Please design the front half of the carrying handle for a pool robot. Datum: middle of the pivot axis, x across, v up the handle.

- The back half meets it in a flat seam. Its outline is 286 mm wide and reaches v 140; the bar is 38 mm deep in the middle and the legs are 18 mm wide at the foot. It has 3.3 mm screw holes at (±133.5, 24) and (±119, 98).
- A separate grip fills the middle of the front, out to x ±105 and up to v 126.
- Two deck lugs, x 128.5 to 136.5 each side, rounded 7 mm about the pivot, enter the feet. A 6 mm pin, 14 mm long, passes through each from x 125.
- The feet turn in pockets in the deck, whose floor lies 14.2 mm below the pivot axis. At rest the handle leans back, 40 degrees above level; fully raised, its front face meets the pockets' front wall. The lugs stand upright.

The handle swings 55 degrees and takes 250 N at the grip. It is submerged daily and dries in the sun; trapped air would upset the robot's trim. We need 20,000 a year.

The outline comes from the back half, so the free choices lie inside it. I mould it in ASA, which stands the sun, as an open shell 14 mm deep with 2.5 mm walls. Parted at the seam, it leaves the mould without slides.

Four bosses take 2.9 mm thread-forming screws from behind, so no screw shows in front. The window for the grip is 0.3 mm larger than the grip, and leaves a strip about 14 mm high over it that joins both sides.

Each foot has a slot 8.8 mm wide, 0.4 mm clear of the lug on either side. A web beyond the lug carries the pin's outer end and the foot's inner wall carries the other, so the pin is held on both sides of its load. Each half forms half of the 6.3 mm bore.

Four 4 mm holes along the top let the air out. Each leg also has a small step in its inner edge.

The part in build123d (millimetres):

```python
"""Handle front."""

import math
from functools import cache
from build123d import *

WALL = 2.5
SLIGHT = 0.6
PILOT = {2.9: 2.3, 3.5: 2.8, 4.2: 3.3}  # cored holes for thread-forming screws
CLEAR = {2.9: 3.3, 3: 3.4, 3.5: 4, 4: 4.5, 4.2: 4.7}
HANDLE_T = 14
PIVOT_PIN = 6
FOOT_X = 125
LUG_X, PIVOT_L = (128.5, 136.5), 14  # the deck's lugs stand inside the feet
HANDLE_EDGES = (((143, -18), (125, -18)), ((143, 8), (125, 8)), ((142, 36), (124, 33)), ((139, 68), (120, 58)), ((133, 96), (114, 79)),
                ((120, 119), (108, 90)), ((105, 134), (99, 96)), ((84, 137), (82, 99)), ((45, 139), (45, 101)), ((0, 140), (0, 102)))
HANDLE_SCREWS, GRIP_SCREW = ((133.5, 24), (119, 98)), (56, 115)
VENTS, VENT_D = ((28, 132), (84, 129)), 4
GRIP_EDGE = ((105, 86), (104, 104), (98, 117), (86, 122), (45, 125), (0, 126))
LEG_SCOOP = (128.5, 12, 38, 7.5)  # x, both ends and floor of the step inside each leg
X = Vector(1, 0, 0)
Z = Vector(0, 0, 1)
SIDES = (1, -1)
CUT, KEEP = Mode.SUBTRACT, Mode.INTERSECT


def tan(degrees):
    return math.tan(math.radians(degrees))


def rod(at, way, d, length, draft=0.0):
    """A boss, pin or hole: d at its start, narrowing by the draft."""
    plane = Plane(at, z_dir=way)
    if draft:
        return Solid.make_cone(d / 2, d / 2 - length * tan(draft), length, plane)
    return Solid.make_cylinder(d / 2, length, plane)


def pilot(at, way, screw, depth):
    """The cored hole for a thread-forming screw."""
    return rod(at, way, PILOT[screw] + 0.1, depth, SLIGHT)


def frame(x0, x1, y0, y1, z, r=0.0):
    wire = Wire.make_polygon([(x0, y0, z), (x1, y0, z), (x1, y1, z), (x0, y1, z)])
    return Face(wire).fillet_2d(r, wire.vertices()).outer_wire() if r > 0 else wire


def block(xs, ys, zs, r=0.0, draft=0.0):
    """A pad, rib or pocket: its sizes hold at the first z, and it narrows toward the second."""
    (x0, x1), (y0, y1), (z0, z1) = sorted(xs), sorted(ys), zs
    base, e = frame(x0, x1, y0, y1, z0, r), abs(z1 - z0) * tan(draft)
    if not draft:
        return Solid.extrude(Face(base), (0, 0, z1 - z0))
    return Solid.make_loft([base, frame(x0 + e, x1 - e, y0 + e, y1 - e, z1, r and max(r - e, 0.3))], True)


def bar(points, x0, x1):
    """An outline in y and z, drawn along x."""
    return Solid.extrude(Face(Wire.make_polygon([(x0, y, z) for y, z in points])), (x1 - x0, 0, 0))


def both(*shapes):
    """Features of the right side, with their twins on the left."""
    return [*shapes, *(s.mirror(Plane.YZ) for s in shapes)]


@cache
def handle_body(d, side):
    """One half of the handle's bar, set in by d; a hollow reaches 1 past the seam."""
    whole = lambda half: [*half, *[(-u, v) for u, v in half[-2::-1]]]
    outer, inner = (Edge.make_spline(whole(half), parameters=list(range(2 * len(half) - 1))) for half in zip(*HANDLE_EDGES))
    sections = []
    for k in range(37):
        a, b = (Vector(edge.geom_adaptor().Value(k / 2).Coord()) for edge in (outer, inner))
        middle, across, w, h, base = (a + b) / 2, (a - b).normalized(), (a - b).length / 2 - d * 1.1, HANDLE_T - d, -side * bool(d)
        points = [middle + across * (w * u) + Z * (side * h * t if t else base) for u, t in ((1, 0), (0.95, 0.5), (0.66, 0.88), (0, 1), (-0.66, 0.88), (-0.95, 0.5), (-1, 0))]
        ways = [(Z * (side * s) - across * 0.04).normalized() * (0.55 * h) for s in SIDES]
        sections.append(Wire([Edge.make_spline(points, ways, parameters=list(range(7)), scale=False), Edge.make_line(points[-1], points[0])]))
    with BuildPart() as p:
        add(Solid.make_loft(sections))
        r = HANDLE_T - 0.4 - d
        add(bar(((-r, -2 * side), (-r, 0), (-r + 0.2, 4.5 * side), (-0.72 * r, 0.68 * r * side), (-0.3 * r, 0.94 * r * side), (8, (r + 1.4) * side), (8, 20 * side), (-30, 20 * side), (-30, -2 * side)), -160, 160), mode=CUT)
        if side > 0:
            x, v0, v1, n = LEG_SCOOP
            add(both(block((112, x + d * 0.8), (v0 - d * 0.8, v1 + d * 0.8), (n - d, 20), 3 + d * 0.8, -3)), mode=CUT)
    return p.part


def grip_window(out):
    with BuildSketch() as s:
        with BuildLine():
            half = [(u + out * (v < 120), v + out * (v > 110)) for u, v in GRIP_EDGE]
            top = Spline([*half, *[(-u, v) for u, v in half[-2::-1]]])
            Line(top @ 0, top @ 1)
        make_face()
    return Solid.extrude(s.sketch.face().moved(Pos(0, 0, -2)), (0, 0, 20))


def lug_slots(side):
    """The room that the deck's lugs take in the feet as the handle swings."""
    far = ((-20, 10.2),) if side > 0 else ((2.2, 9), (1.6, 18), (-20, 18))
    slot = bar([(v, side * n) for v, n in ((-20, -1), (8.4, -1), (8, 4), (4, 8), *far)], 120, 145)
    return both(slot & block((LUG_X[0] - 0.4, LUG_X[1] + 0.4), (-30, 30), (-side, 19 * side), draft=SLIGHT))


@cache
def handle_half(side):
    """Wall, bosses and pivot bearing of the front (1) or back (-1) half."""
    screws = [(s * u, v) for u, v in (*HANDLE_SCREWS, GRIP_SCREW) for s in SIDES]
    way = Z * side
    with BuildPart() as inside:
        add([rod((u, v, 0), way, 5.8 if side > 0 else 9.2, 16, -SLIGHT) for u, v in screws])
        add(both(block((LUG_X[1] + 0.5, LUG_X[1] + 2.5), (-16, 16), (0, 16 * side), draft=-SLIGHT)))
        add(handle_body(WALL / 2, side), mode=KEEP)
    with BuildPart() as p:
        add(handle_body(0, side))
        add(handle_body(WALL, side), mode=CUT)
        add(inside.part)
        add(lug_slots(side), mode=CUT)
        add(both(rod((FOOT_X - 1, 0, 0), X, PIVOT_PIN + 0.3, PIVOT_L + 1.3)), mode=CUT)
        if side > 0:
            add([pilot((u, v, 0), way, 2.9, 9) for u, v in screws], mode=CUT)
        else:
            add([s for u, v in screws for s in (rod((u, v, 0), way, CLEAR[2.9], WALL), rod((u, v, -WALL), way, 6, 15, -SLIGHT))], mode=CUT)
    return p.part


def handle_vents():
    return both(*(rod((u, v, 0), Z, VENT_D - 0.2, 16, -SLIGHT) for u, v in VENTS))


@cache
def make_handle_front():
    with BuildPart() as p:
        add(handle_half(1))
        add(grip_window(0.3), mode=CUT)
        add(handle_vents(), mode=CUT)
    return p.part


result = make_handle_front()
```
